Carry a glass code disc on the tail of a motor shaft so that it runs true at 3,000 rpm and always sits at the same angle to the rotor.

Datum is the shaft's end face, plus toward the rear. The tail is 5.99 mm across, with an M2.5 thread in its end and a slot 2.02 mm wide, open at the end and 2.4 mm long, its floor 2.1 mm from the axis. A shim, nominally 0.2 mm, lies on the end face. The disc is 30 mm outside, 9 mm inside and 0.7 mm thick, with its front at +1.7. A ring magnet, 13 x 9 x 1.5 mm, is bonded on top of it. The disc will be shifted by up to 0.15 mm under a camera before its glue sets.

Fixed parts nearby: a plate with an 11 mm hole, rear face at -4.2, and a lamp holder 9 mm from the axis. A circuit board lies 1 mm above the magnet, so nothing may stand higher than the magnet. The board's detector, 10 mm from the axis, must hang 0.5 mm over the disc; the shim is chosen to set this gap. 5,000 a year.

Disc and shaft must share one axis, so the hub is turned from 6061-T6 bar, with the bore and the disc's seat finished in one chucking. Aluminium is also non-magnetic, which suits a seat next to the ring magnet.

The 6 mm bore ends in a floor that rests on the shim, so changing the shim moves the disc. An M2.5 screw clamps through a 1.2 mm web, and its head sinks into a 4.8 mm recess, flush with the magnet.

The disc lies on a flange of 16.6 mm, 0.7 mm short of the lamp holder. The spigot through it is 8.7 mm, which leaves the 0.3 mm of play needed for centring. In front the hub narrows to 9 mm, so it turns freely in the plate's 11 mm hole.

A 1.99 mm cross hole takes a 2 x 6 pin with a press fit. The pin enters the shaft's slot and ends inside the flange's edge.

The part in build123d (millimetres):

```python
"""Encoder hub. z runs to the rear from the motor's flange face; the shaft's end face, the brief's datum, is at z = 80.3."""

from build123d import *

LEAD = 0.3  # lead-in chamfer
CLEAR = {2: 2.4, 2.5: 2.9, 3: 3.4, 4: 4.5, 5: 5.5, 6: 6.6}
TAIL_D = 6
SHAFT_END = 80.3
DOWEL_FIT = 0.01
CODE_HUB_D, CODE_HUB_Z, CODE_FLANGE_D, CODE_Z, CODE_DISC, TURN_MAGNET = 9, 75.5, 16.6, 82, (30, 0.7), (13, 1.5)
CODE_FLANGE_Z, CODE_SEAT_Z, CODE_SINK_D = 77.3, 81.7, 4.8
CODE_PLAY = 0.3  # room to centre the disc by its track
HUB_SHIM = (3, 6, 0.2)  # chosen by gauging the shaft's end, to set the detector 0.5 over the disc; the pin keeps it in the hub
HUB_PIN = (2, 6)
HUB_PIN_Z = 79.2


def half_section(points):
    """A section for revolving: points are (diameter, z)."""
    with BuildSketch(Plane.XZ) as section:
        Polygon(*[(d / 2, z) for d, z in points], align=None)
    return section.sketch


def ring_section(outside, inside):
    return half_section(outside + inside[::-1])


CODE_HUB_END = CODE_Z + CODE_DISC[1] + TURN_MAGNET[1]
CODE_SEAT_D, CODE_FLOOR_Z = CODE_HUB_D - CODE_PLAY, SHAFT_END + HUB_SHIM[2]
CODE_HUB_FRONT = [(CODE_HUB_D - 2 * LEAD, CODE_HUB_Z), (CODE_HUB_D, CODE_HUB_Z + LEAD), (CODE_HUB_D, CODE_FLANGE_Z), (CODE_FLANGE_D, CODE_FLANGE_Z)]
CODE_HUB_REAR = [(CODE_FLANGE_D, CODE_Z), (CODE_SEAT_D, CODE_Z), (CODE_SEAT_D, CODE_HUB_END - LEAD), (CODE_SEAT_D - 2 * LEAD, CODE_HUB_END)]
CODE_HUB_BORE = [(TAIL_D + 2 * LEAD, CODE_HUB_Z), (TAIL_D, CODE_HUB_Z + LEAD), (TAIL_D, CODE_FLOOR_Z), (CLEAR[2.5], CODE_FLOOR_Z)]
CODE_HUB_SINK = [(CLEAR[2.5], CODE_SEAT_Z), (CODE_SINK_D, CODE_SEAT_Z), (CODE_SINK_D, CODE_HUB_END)]

with BuildPart() as hub:
    revolve(ring_section(CODE_HUB_FRONT + CODE_HUB_REAR, CODE_HUB_BORE + CODE_HUB_SINK), Axis.Z)
    with BuildSketch(Plane.YZ):  # for the pin that clocks it to the rotor's poles
        with Locations((0, HUB_PIN_Z)):
            Circle((HUB_PIN[0] - DOWEL_FIT) / 2)
    extrude(amount=CODE_FLANGE_D, mode=Mode.SUBTRACT)

result = hub.part
```
